In the 10 kV earthing switch of a transformer kiosk, three arms on one shaft each swing a pair of blades through 80° onto a fuse contact; this part is the arm, and 450 are needed a year. Measured from the axis of the shaft, a steel hexagon 25.4 mm across flats, the blades (25.4 x 4.76 mm) lie on the arm's two side faces, pressed there by sprung M6 screws at 60 and 170 mm, and they grip a 13.2 mm thick contact tongue at 234 mm. A copper bar 25.4 x 5 mm joins the three arms: it crosses their edges at 45 mm, 14 mm from the blades' centreline, and is held by M8 screws. A toggle spring throws the shaft, along which the arm must not creep, and the way from blades to bar carries 12.5 kA for 1 s.

The fault current decides the material: solid copper, milled from plate and silver-plated so that the pressed joints stay good. At the M8 thread 28 x (12.7 - 8) = 132 mm² remain, so even if all of the 12.5 kA passed there, 95 A/mm² would warm the arm by only about 45 K in 1 s.

The arm is 12.7 mm thick, 0.5 mm less than the contact tongue. The tongue therefore spreads the blades against their springs, and they grip it. The 28 mm width puts the edge 14 mm from the centreline, where the joining bar lies, and a tapped M8 hole at 45 mm takes its screw.

The hexagon is 25.5 mm across flats, 0.1 mm over the shaft. A 25 mm bore comes first, so that a broach has little left to cut. The 52 mm hub leaves 11 mm of copper outside the hexagon's corners and runs into the arm with 10 mm fillets. An M6 set screw on one flat stops the arm from creeping.

CAD program (FreeCAD, mm):

```python
"""Earth lever. It carries the current from a pair of blades to the bridge on its edge."""

import math

import FreeCAD as App
import Part
from FreeCAD import Vector

INCH = 25.4
FLAT_13 = 12.7
CLEAR = {5: 5.5, 6: 6.6, 8: 9, 10: 11, 12: 13.5, 16: 17.5, 20: 21}
LEVER_FLATS = INCH + 0.1
LEVER_W = 28
HUB_D = 52
EARTH_BOLTS = (60, 170)
EARTH_BRIDGE_R = 45
THROUGH = 100


def holes(d, points, normal=Vector(0, 0, 1), depth=None):
    """Holes at points of a plane: through, or so deep under it."""
    above = 0 if depth else THROUGH
    length = depth or 2 * THROUGH
    return [Part.makeCylinder(d / 2, length, point + normal * above, normal * -1)
            for point in points]


def hexagon(flats, z):
    radius = flats / 2 / math.cos(math.radians(30))
    corners = [Vector(radius * math.cos(math.radians(60 * i)),
                      radius * math.sin(math.radians(60 * i)), z) for i in range(6)]
    return Part.Face(Part.makePolygon(corners + corners[:1]))


def flat_bar(start, end, width, thickness):
    """A bar with round ends that lies along x about z = 0."""
    r = width / 2
    z = -thickness / 2
    a = Vector(start + r, -r, z)
    b = Vector(end - r, -r, z)
    c = Vector(end - r, r, z)
    d = Vector(start + r, r, z)
    outline = Part.Wire([
        Part.LineSegment(a, b).toShape(),
        Part.Arc(b, Vector(end, 0, z), c).toShape(),
        Part.LineSegment(c, d).toShape(),
        Part.Arc(d, Vector(start, 0, z), a).toShape(),
    ])
    return Part.Face(outline).extrude(Vector(0, 0, thickness))


def lever_blank(length, thickness, hole, places):
    """A lever before its hexagon is cut."""
    bar = flat_bar(0, length + LEVER_W / 2, LEVER_W, thickness)
    hub = Part.makeCylinder(HUB_D / 2, thickness, Vector(0, 0, -thickness / 2))
    arm = bar.fuse(hub).removeSplitter()
    corners = [e for e in arm.Edges
               if e.BoundBox.ZLength > thickness / 2
               and HUB_D / 4 <= e.CenterOfMass.x <= HUB_D / 2]
    arm = arm.makeFillet(10, corners)
    arm = arm.cut(holes(int(LEVER_FLATS), [Vector(0, 0, 0)]))
    return arm.cut(holes(hole, [Vector(x, 0, 0) for x in places]))


def lever(length, thickness, hole, places):
    """A lever for the hexagon shaft; a set screw on one flat keeps its place."""
    arm = lever_blank(length, thickness, hole, places)
    arm = arm.cut(hexagon(LEVER_FLATS, -thickness).extrude(Vector(0, 0, 2 * thickness)))
    return arm.cut(holes(6, [Vector(0, -HUB_D / 2, 0)], Vector(0, -1, 0), HUB_D / 2))


arm = lever(EARTH_BOLTS[1], FLAT_13, CLEAR[6], EARTH_BOLTS)
arm = arm.cut(holes(8, [Vector(EARTH_BRIDGE_R, 0, 0)], Vector(0, -1, 0)))

result = arm
Part.show(result)
```
